Design a disposable tissue cassette's body, 5 million a year. Formalin, ethanol, xylene and 60 °C wax flow through its floor: 75 mm² of holes under 0.4 mm. It must sink, hold 20 x 20 x 2.5 mm samples and fit clamps for 28 to 29 by 40 to 41.5 mm. The front carries a 45 degree label face.

Datum: underside, sample space centre; y rearward. The lid, 26.8 mm wide but only 26.3 mm in front of y -11.9, lies at z 5 to 6, y -17 to 13, and takes a 10 N pull. Its skirt, 25.7 x 22.9 mm, reaches z 3.8. It turns past upright on sprung balls, radius 0.6 mm, at y -15.2, z 3.8, tips at x 13.65, on wings down to z 2.4. A hook 4 mm wide (y 13.0 to 13.8) hangs to z 1.6, its barb forward to y 12.5, z 2.03. A fingernail lifts its 16.6 mm tab.

The liquids and the need to sink point to acetal: density 1.41, unharmed by xylene. At 5 million a year it is injection moulded, without slides.

The floor mesh is 0.8 mm deep with 896 pores of 0.34 mm, so 896 x 0.34² = 104 mm² is open. A cross 1.5 mm wide feeds its four fields from a central gate.

The balls enter sockets 0.25 mm deep, shallow enough to strip off the core, and scoops at 30 degrees lead them in. The front wall stops the lid at 94 degrees.

A bead reaches y 12.9 and overlaps the barb by 0.4 mm. The slot behind it leaves about 0.5 mm for the hook to swing back, and lets the tool form the bead from above and below. A sloped notch gives the fingernail room under the tab.

The label wall is 0.9 mm thick and hollow behind, because a solid wedge would sink under the print.

The model, in build123d:

```python
"""Base."""

from math import cos, radians, tan
from build123d import *
from build123d.topology import SkipClean

WIDTH, HEIGHT = 28.5, 6.0           # the trade's usual size for clamps, embedding moulds and hoppers
FRONT, REAR = -24.3, 15.8
WALL, DRAFT = 0.8, 1.0
LEAN = tan(radians(DRAFT))
PLAY = 0.2                          # between lid and base
ROOT_R = WALL / 2                   # inside corners
LID_T = 1.0
SEAT_Z = HEIGHT - LID_T
SIDES = (-1, 1)
PITCH = 0.76
FLOOR_PITCH = 0.78                  # a little wider, so that the floor's bars fill
PORE = 0.34
PORE_X, PORE_Y = 1.14, 1.3          # with PITCH, these centre the four fields; the nearest pores stand at 0.99, 1.17
PORE_DRAFT, VENT_DRAFT = 0.5, 3
FLOOR_PORES = (16, 14)              # in each of four fields, 896 in all
MESH_T, MESH_STEP = WALL, 0.1       # each field is a full wall deep and lies a step above the underside
MESH_TOP = MESH_STEP + MESH_T
RIB_FOOT = 1.5
BOSS_DRAFT = 10
VENT_PITCH, VENT_Y = 2 * PITCH, -13.1
VENT_W = 0.85
FLOOR_VENTS = 18
DIMPLE_D, DIMPLE_H = 1.7, 0.4       # sinks the gate; a dome stands behind it
GATE_SUNK = 0.3                     # the gate tears off this far below the face
BASE_GATE_D = 0.8
MARK_D, PIN_D, MARK_H = 2.4, 1.1, 0.1       # marks of the large and the small ejector pins
PAD_MARK = (11.4, 15.1)
RIB_MARK_R = 8.5                    # four pins on the cross
BLADE_L, BLADE_PITCH = 2.5, 10.0    # three ejector blades on each ledge and on the partition
FRONT_R, REAR_R, RIM_R = 1.7, 0.6, 0.25
LABEL_Y, LABEL_ANGLE, LABEL_R = -19.6, 45, 1.0
LABEL_T = 0.9
NOSE_Z = HEIGHT - (LABEL_Y - FRONT) * tan(radians(LABEL_ANGLE))
TOP_SLOTS = [(0, 7.1), (6.05, 3.1), (10.85, 4.7)]   # middle and length, mirrored
TOP_SLOT_Y, TOP_SLOT_W = -18.4, 0.65
RIM_T = 0.7
REBATE_W = WIDTH - 2 * RIM_T
WELL_W, WELL_L = 26.1, 23.3
WELL_R = 0.5
POST_W, POST_T = 0.8, 0.2           # rib up the middle of the partition
BAY_FRONT, BAY_REAR = -17.55, -12.5
PAD_X, PAD_FRONT, PAD_REAR, PAD_T, PAD_R = 9.3, 13.45, 16.6, 2.0, 1.0
SLIT_Y = 13.0                       # a slit in front of each pad vents the hollow under it
NOTCH_W, NOTCH_FOOT_W = 17.4, 15.2  # finger notch under the tab
NOTCH_Y, NOTCH_Z = 13.1, 1.1        # where its slope begins and ends
NOTCH_LEAN = (REAR - NOTCH_Y) / (SEAT_Z - NOTCH_Z)
REAR_SLOTS = [(0, 5.0), (5.9, 3.6)]     # middle and length, mirrored
REAR_SLOT_Y, REAR_SLOT_W = 12.4, 1.9
NECK_W = 26.3
PIVOT_Y, PIVOT_Z = -15.2, 3.8
BAY_W = NECK_W + 2 * PLAY
SCOOP_W, SCOOP_L, SCOOP_H, SCOOP_R, SCOOP_ANGLE = 27.6, 2.8, 0.8, 0.6, 30   # leads the bumps in
BUMP_R, SOCKET_H = 0.6, 0.25        # ball seats, as deep as will strip off the core
SOCKET_FLOOR = BAY_W / 2 - (SEAT_Z - PIVOT_Z) * LEAN + SOCKET_H
BEAD, BEAD_Z = 0.5, 2.2             # the catch
LAND_Z = 2.8                        # the bead's crest; the slots' rear edges are blunted here
LEAD_IN = tan(radians(27))          # the bead's ramp and the barb's underside
BACK = tan(radians(10))             # the faces that hold lie within the angle of friction
BEAD_Y = REAR_SLOT_Y + BEAD
CREST_Y = BEAD_Y + (LAND_Z - BEAD_Z) * LEAN


def strip(width, y0, y1, x=0, mode=Mode.ADD):
    """Sketches a rectangle about x that runs from y0 to y1."""
    with Locations((x, (y0 + y1) / 2)):
        Rectangle(width, y1 - y0, mode=mode)


def mirrored(places):
    """The places on the right, and their images on the left."""
    return sorted({(side * x, other) for x, other in places for side in SIDES})


def tapered(sketch, z0, z1, angle=DRAFT):
    """The sketch drawn from the level z0 to z1, narrowing on its way by the angle."""
    start = Plane.XY.offset(z0)
    with BuildPart() as prisms:
        for face in sketch.faces():
            with BuildPart() as prism:
                extrude(start * face, amount=z1 - z0, dir=(0, 0, 1))
                draft(prism.faces().filter_by(Plane.XY, reverse=True), start, angle if z1 > z0 else -angle)
    return prisms.part


def slab(width, y0, y1, z0, z1, angle=DRAFT):
    """A tapered block about x = 0 that runs from y0 to y1."""
    with BuildSketch() as plan:
        strip(width, y0, y1)
    return tapered(plan.sketch, z0, z1, angle)


def basin(sketch, floor):
    """A room that sinks from the seat to the level floor."""
    with BuildPart() as room:
        add(tapered(sketch, SEAT_Z, floor))
        fillet(room.edges().group_by(Axis.Z)[0], ROOT_R)
    return room.part


def marks(diameter, places, z, way):
    """The prints of ejector pins that press up (1) or down (-1) into the level z."""
    with BuildSketch() as pins, Locations(*places):
        Circle(diameter / 2)
    return tapered(pins.sketch, z, z + way * MARK_H)


def fields(width, length):
    """The four fields that the cross leaves of a rectangle."""
    with BuildSketch() as four:
        Rectangle(width, length)
        Rectangle(RIB_FOOT, length, mode=Mode.SUBTRACT)
        Rectangle(width, RIB_FOOT, mode=Mode.SUBTRACT)
    return four.sketch


def cut_pores(columns, rows, pitch, narrow_z, wide_z):
    """Cuts four fields of square, tapered pores."""
    pore = slab(PORE, -PORE / 2, PORE / 2, narrow_z, wide_z, -PORE_DRAFT)
    apart = (2 * PORE_X + (columns - 1) * PITCH, 2 * PORE_Y + (rows - 1) * PITCH)
    with SkipClean(), GridLocations(*apart, 2, 2), GridLocations(pitch, pitch, columns, rows):
        add(pore, mode=Mode.SUBTRACT)


def vents(count, front, width):
    """A row of slots, cut short by the middle rib and by the walls."""
    with BuildSketch() as row:
        with Locations((0, (front + VENT_Y) / 2)), GridLocations(VENT_PITCH, 0, count, 1):
            Rectangle(VENT_W, VENT_Y - front)
        strip(RIB_FOOT, front, VENT_Y, mode=Mode.SUBTRACT)
        strip(width, front, VENT_Y, mode=Mode.INTERSECT)
    return row.sketch


def dome(z, way, gate_d=0):
    """A dome that stands up (1) or down (-1) from the level z; as a dimple it spares the gate's scar on its floor."""
    radius = (DIMPLE_D ** 2 / 4 + DIMPLE_H ** 2) / (2 * DIMPLE_H)
    with BuildPart() as cap:
        with Locations((0, 0, z + way * (DIMPLE_H - radius))):
            Sphere(radius)
        split(bisect_by=Plane.XY.offset(z), keep=Keep.TOP if way > 0 else Keep.BOTTOM)
        if gate_d:
            with BuildSketch(mode=Mode.PRIVATE) as gate:
                Circle(gate_d / 2)
            add(tapered(gate.sketch, z + way * GATE_SUNK, z + way * WALL, -BOSS_DRAFT), mode=Mode.SUBTRACT)
    return cap.part


def pivots(tip):
    """Two half balls on the hinge axis that reach outward as far as tip."""
    with BuildPart() as balls:
        with Locations((tip - BUMP_R, PIVOT_Y, PIVOT_Z)):
            Sphere(BUMP_R, arc_size1=0, rotation=(0, 90, 0), align=None)
        mirror(about=Plane.YZ)
    return balls.part


def side_profile(front, rear):
    """The base seen from the side: flat top, label slope and nose."""
    with BuildSketch(Plane.YZ) as side:
        Polygon((front, 0), (rear, 0), (rear, HEIGHT), (LABEL_Y, HEIGHT), (FRONT, NOSE_Z), (front, NOSE_Z),
                align=None)
        fillet(side.vertices().group_by(Axis.Y)[-1].sort_by(Axis.X)[0], LABEL_R)
    return side.sketch


def label_hollow():
    """Five pockets under the label, each ending in a top slot."""
    # Gussets stand between them
    inset = WIDTH / 2 - TOP_SLOTS[-1][0] - TOP_SLOTS[-1][1] / 2
    slot_front = TOP_SLOT_Y - TOP_SLOT_W
    under_nose = NOSE_Z - LABEL_T / cos(radians(LABEL_ANGLE))
    under_slot = under_nose + (slot_front - FRONT) * tan(radians(LABEL_ANGLE))
    with BuildSketch() as pockets:
        for x, length in mirrored(TOP_SLOTS):
            strip(length, FRONT + inset, TOP_SLOT_Y, x)
        corners = pockets.vertices().group_by(Axis.Y)[0].sort_by(Axis.X)
        fillet([corners[0], corners[-1]], FRONT_R - inset)
    with BuildPart() as hollow:
        add(tapered(pockets.sketch, HEIGHT, 0, -DRAFT))
        with BuildSketch(Plane.YZ):
            Polygon((slot_front + (HEIGHT - under_slot) * LEAN, HEIGHT), (FRONT, HEIGHT), (FRONT, under_nose),
                    (slot_front, under_slot), align=None)
        extrude(amount=WIDTH / 2, both=True, mode=Mode.SUBTRACT)
    return hollow.part


def finger_notch(rear):
    """The sloped recess between the pads."""
    with BuildPart() as notch:
        with BuildSketch(Plane.YZ):
            Polygon((NOTCH_Y, SEAT_Z), (REAR, NOTCH_Z), (rear, NOTCH_Z), (rear, SEAT_Z), align=None)
        extrude(amount=NOTCH_W / 2, both=True)
        with BuildSketch(Plane.XZ):
            Polygon((-NOTCH_FOOT_W / 2, NOTCH_Z), (NOTCH_FOOT_W / 2, NOTCH_Z), (NOTCH_W / 2, SEAT_Z),
                    (-NOTCH_W / 2, SEAT_Z), align=None)
        extrude(amount=-rear, mode=Mode.INTERSECT)
    return notch.part


def rear_hollow():
    """Three pockets under the rear slots, which leave the bead, thin ribs and an even wall behind the notch."""
    slot_rear, foot = REAR_SLOT_Y + REAR_SLOT_W, REAR - LID_T
    with BuildSketch() as pockets:
        for x, length in mirrored(REAR_SLOTS):
            strip(length + WALL, REAR_SLOT_Y, foot, x)
    with BuildPart() as hollow:
        add(tapered(pockets.sketch, LAND_Z, 0, -DRAFT))
        with BuildSketch(Plane.YZ):
            Polygon((BEAD_Y - LID_T, BEAD_Z - LID_T * BACK), (BEAD_Y, BEAD_Z), (CREST_Y, LAND_Z),
                    (BEAD_Y - LID_T, LAND_Z), align=None)
            knee = NOTCH_Z + (foot - slot_rear) / NOTCH_LEAN
            Polygon((slot_rear - (LAND_Z - knee) * LEAN, LAND_Z), (slot_rear, knee),
                    (foot + NOTCH_Z * NOTCH_LEAN, 0), (REAR, LAND_Z), align=None)
        extrude(amount=WIDTH / 2, both=True, mode=Mode.SUBTRACT)
    return hollow.part


with BuildSketch() as plan:
    strip(WIDTH, FRONT, REAR)
    fillet(plan.vertices().group_by(Axis.Y)[0], FRONT_R)
    fillet(plan.vertices().group_by(Axis.Y)[-1], REAR_R)
with BuildSketch() as pads:
    strip(WIDTH, PAD_FRONT, PAD_REAR)
    strip(2 * PAD_X, PAD_FRONT, PAD_REAR, mode=Mode.SUBTRACT)
    fillet(pads.vertices().group_by(Axis.Y)[-1], PAD_R)
with BuildSketch() as rebate:
    strip(REBATE_W, BAY_REAR, PAD_FRONT)
    strip(NOTCH_W, PAD_FRONT, PAD_REAR)
    strip(BAY_W, BAY_FRONT, BAY_REAR)
with BuildSketch() as well:
    RectangleRounded(WELL_W, WELL_L, WELL_R)
with BuildSketch() as bay:
    strip(BAY_W, BAY_FRONT, BAY_REAR)
    fillet(bay.vertices().group_by(Axis.Y)[-1], WELL_R)
with BuildSketch() as scoops, Locations((0, PIVOT_Y)):
    RectangleRounded(SCOOP_W, SCOOP_L, SCOOP_R)
with BuildSketch() as rear_slots:
    for x, length in mirrored(REAR_SLOTS):
        strip(length, REAR_SLOT_Y, REAR, x)
with BuildSketch() as blades:
    for place in (-BLADE_PITCH, 0, BLADE_PITCH):
        strip(REBATE_W, place - BLADE_L / 2, place + BLADE_L / 2)
        strip(BLADE_L, PIVOT_Y, 0, place)

with BuildPart() as base:
    # Shell with its two corner pads and a rounded rim, sloped and hollowed for the label
    add(tapered(plan.sketch, HEIGHT, 0))
    add(tapered(pads.sketch, HEIGHT, HEIGHT - PAD_T))
    extrude(side_profile(FRONT - WALL, PAD_REAR), amount=WIDTH, both=True, mode=Mode.INTERSECT)
    tops = base.faces().filter_by(lambda face: face.normal_at().Z > 0)
    fillet([edge for edge in tops.edges() if edge in (base.faces() - tops).edges()], RIM_R)
    add(label_hollow(), mode=Mode.SUBTRACT)

    # Rebate for the lid, and the well with the rib on its partition
    add(tapered(rebate.sketch, SEAT_Z, HEIGHT, -DRAFT), mode=Mode.SUBTRACT)
    add(basin(well.sketch, MESH_TOP), mode=Mode.SUBTRACT)
    add(slab(POST_W, -WELL_L / 2 - POST_T, POST_T - WELL_L / 2, SEAT_Z, MESH_STEP, -DRAFT))

    # Hollows under the pads, which drain through a slit in the seat
    for front, top in ((REAR_SLOT_Y, SEAT_Z - WALL), (SLIT_Y, SEAT_Z)):
        with BuildSketch(mode=Mode.PRIVATE) as corners:
            strip(WIDTH - 2 * WALL, front, REAR - WALL)
            strip(2 * PAD_X, front, REAR, mode=Mode.SUBTRACT)
            fillet(corners.vertices(), ROOT_R)
        add(tapered(corners.sketch, 0, top), mode=Mode.SUBTRACT)

    # Hinge bay with its scoops and sockets
    add(basin(bay.sketch, WALL), mode=Mode.SUBTRACT)
    add(tapered(scoops.sketch, HEIGHT, HEIGHT - SCOOP_H, SCOOP_ANGLE), mode=Mode.SUBTRACT)
    add(pivots(SOCKET_FLOOR), mode=Mode.SUBTRACT)

    # Rear wall: finger notch, and three slots with the ramp that leads the hook over the bead
    add(finger_notch(PAD_REAR), mode=Mode.SUBTRACT)
    add(rear_hollow(), mode=Mode.SUBTRACT)
    add(tapered(rear_slots.sketch, SEAT_Z, LAND_Z), mode=Mode.SUBTRACT)
    with BuildSketch(Plane.YZ):
        Polygon((REAR_SLOT_Y, LAND_Z), (CREST_Y, LAND_Z), (REAR_SLOT_Y, LAND_Z + BEAD / LEAD_IN), align=None)
    extrude(amount=NOTCH_W / 2, both=True)

    # Floor: dome over the gate, and vents
    add(dome(MESH_TOP, 1))
    add(dome(0, 1, BASE_GATE_D), mode=Mode.SUBTRACT)
    add(tapered(vents(FLOOR_VENTS, BAY_FRONT + PLAY, NECK_W), WALL + ROOT_R, 0, VENT_DRAFT), mode=Mode.SUBTRACT)

    # Ejector marks: pins on the pads, the cross and the bay's floor, blades on the seat
    add(marks(MARK_D, mirrored([PAD_MARK]), HEIGHT, -1), mode=Mode.SUBTRACT)
    add(marks(PIN_D, PolarLocations(RIB_MARK_R, 4), MESH_TOP, -1), mode=Mode.SUBTRACT)
    add(marks(PIN_D, [(0, PIVOT_Y)], WALL, -1), mode=Mode.SUBTRACT)
    add(tapered(blades.sketch, SEAT_Z, SEAT_Z - MARK_H), mode=Mode.SUBTRACT)

    # Mesh; the cross between its fields is flush inside the well and stands out below
    add(tapered(fields(WELL_W - PLAY, WELL_L - PLAY), 0, MESH_STEP), mode=Mode.SUBTRACT)
    cut_pores(*FLOOR_PORES, FLOOR_PITCH, MESH_STEP, MESH_TOP + ROOT_R)

result = base.part
```
